A squeegee arm trails behind a floor robot and must swing sideways under a carrier plate. Two of these parts, 50 mm apart, hang it there: one in a round hole, the other in a curved slot.

Heights are down from the carrier plate's underside. The plate is 6 mm thick with a 9 mm hole at each place, and a tool reaches it from above. The arm is 6 mm thick. Its hole, in front, is 16.0 mm; its slot, at the rear, is 16.4 mm wide and 30 mm long. A plastic washer, 2 mm thick, 38 mm across with a 16.2 mm bore, lies above and below the arm. The arm must swing freely by hand whatever the plate and washers measure.

If a person steps on the raised squeegee with 800 N, the rear pivot is pulled down with 800 × 194 / 50 = 3.1 kN. Constantly wet. 3,000 a year.

Free swing and a firm fastening conflict if the arm itself is clamped. So the pivot is a shouldered bush: its shank bears against the carrier plate, and the arm hangs loose around it.

Arm and washers stack to 10 mm. I make the shank 10.5 mm long, so half a millimetre of play takes up their scatter. At 15.92 mm diameter it turns in the 16 mm hole and slides along the slot.

The head is 38 mm across, like the washer, and 5.5 mm thick. At the rear the slot leaves about 700 mm² of arm on the washer, so 3.1 kN puts 4.4 MPa on the plastic, which is still little.

An M8 thread runs right through. A screw from above, through the carrier plate, pulls the shank's end tight. At 3.1 kN its 36.6 mm² stress area sees 85 MPa.

With a round, smooth head, nothing would keep the pivot from turning with the screw as it is tightened or undone. So the lower 4 mm of the head has two milled flats, 34 mm across, for a spanner; the 1.5 mm above them stays round, and the face under the washer whole.

The other pivot's head begins 31 mm from this one's middle. That leaves 14 mm beside a flat that faces it, too little for the spanner's jaw. So the rear pivot is tightened before the front one goes in, and the front one is held from ahead, with its flats to the sides. They come out in the reverse order.

The part is turned in one piece from stainless 303, which cuts freely, and passivated. A chamfer at the shank's end helps it into arm and washers.

CAD program (FreeCAD, mm):

```python
"""Swing pivot."""

import FreeCAD as App
import Part
from FreeCAD import Vector

PIVOT_D = 16
ARM_T = 6
THRUST_T = 2


def turned(profile):
    """Revolves a profile of (diameter, z) about the z axis."""
    points = [Vector(d / 2, 0, z) for d, z in profile]
    face = Part.Face(Part.makePolygon(points + points[:1]))
    return face.revolve(Vector(0, 0, 0), Vector(0, 0, 1), 360)


PIVOT_PLAY = 0.5  # along the pivots: takes up the scatter of plate and washers
PIVOT_GRIP = ARM_T + 2 * THRUST_T + PIVOT_PLAY
PIVOT_PROFILE = [(8, -16), (38, -16), (38, -PIVOT_GRIP), (PIVOT_D - 0.08, -PIVOT_GRIP), (PIVOT_D - 0.08, -0.5), (PIVOT_D - 1.08, 0), (8, 0)]
SPANNER, FLATS_TOP = 34, -12  # across the head's two flats, and where they end below the washer's face

piece = turned(PIVOT_PROFILE)
for x in (SPANNER / 2, -SPANNER / 2 - 10):  # spanner flats
    piece = piece.cut(Part.makeBox(10, 40, 10, Vector(x, -20, FLATS_TOP - 10)))

result = piece
Part.show(result)
```
